To stop a chair's footrest from tilting, a support is needed under the board beside each of its two screws. The datum is the corner where the board's underside meets the front of the leg. The board is 20 mm thick and reaches 66 mm ahead of one leg at this place, and 99 mm ahead of the other. Its M6 screw lies 32 mm to one side, 8 mm above the underside. The leg offers a flat face from the board down to at least 50 mm below it, with a 13 mm hole, 13 mm deep, centred 22 mm below the board. The board must hang from that hole while its screws are fitted. In the worst case 1,080 N acts 99 mm ahead of the leg over a single support. Each chair has two, so 40,000 a year are made.

The load's moment is 1,080 × 0.099 = 107 Nm. The heel reaches 44 mm below the board. If only the 15 mm of it below the leg's hole bear, their middle has a lever of 44 mm from the screw, so the heel presses on the leg with about 2,400 N. That is about 7 MPa, close to where oak begins to dent across its grain.

I saw the bracket from 22 × 44 mm oak strip, with the grain running forward. It is 62 mm long at the top, which stays 4 mm short of the board's front edge where the board is shallower. The nose is mitred 30°, so less of it shows. A countersunk 4.5 mm hole, 28 mm from the heel, takes a 4 × 60 mm screw that goes 16 mm into the board beside the glue. The heel has a 10 mm hole, 19 mm deep, for a stock dowel that stands out 12 mm and hangs in the leg. With 3 mm of play there, the dowel carries the board's weight but doesn't stop it from tipping forward, so the board must be held against the legs until both screws grip. The piece is symmetrical, so one part serves both sides.

CAD program (FreeCAD, mm):

```python
"""Footrest bracket. Its top lies on z = 0 and its heel on y = 0; the nose is mitred."""

from math import radians, tan
import FreeCAD as App
import Part
from FreeCAD import Vector

PEG_D, PEG_L, PEG_OUT = 10, 30, 12  # stock dowel: diameter, length, and how far it stands out of the heel
SCREW_D = 4
SCREW_HOLE = 4.5
BRACKET_T = 22
BRACKET_H = 44
BRACKET_L = 62
BRACKET_MITRE = 30
BRACKET_SCREW_Y = 28


def tand(a):
    return tan(radians(a))


BRACKET_SCREW = Vector(0, BRACKET_SCREW_Y, -BRACKET_H)
PEG = Vector(0, 0, -BRACKET_H / 2)  # on the heel

x = -BRACKET_T / 2
profile = Part.makePolygon([
    Vector(x, 0, 0),
    Vector(x, 0, -BRACKET_H),
    Vector(x, BRACKET_L - BRACKET_H * tand(BRACKET_MITRE), -BRACKET_H),
    Vector(x, BRACKET_L, 0),
    Vector(x, 0, 0),
])
bracket = Part.Face(profile).extrude(Vector(BRACKET_T, 0, 0))

# 90 degree countersink, as deep as its radius
bracket = bracket.cut(Part.makeCylinder(SCREW_HOLE / 2, BRACKET_H, BRACKET_SCREW))
bracket = bracket.cut(Part.makeCone(SCREW_D, 0, SCREW_D, BRACKET_SCREW))

bracket = bracket.cut(Part.makeCylinder(PEG_D / 2, PEG_L - PEG_OUT + 1, PEG, Vector(0, 1, 0)))

result = bracket
Part.show(result)
```
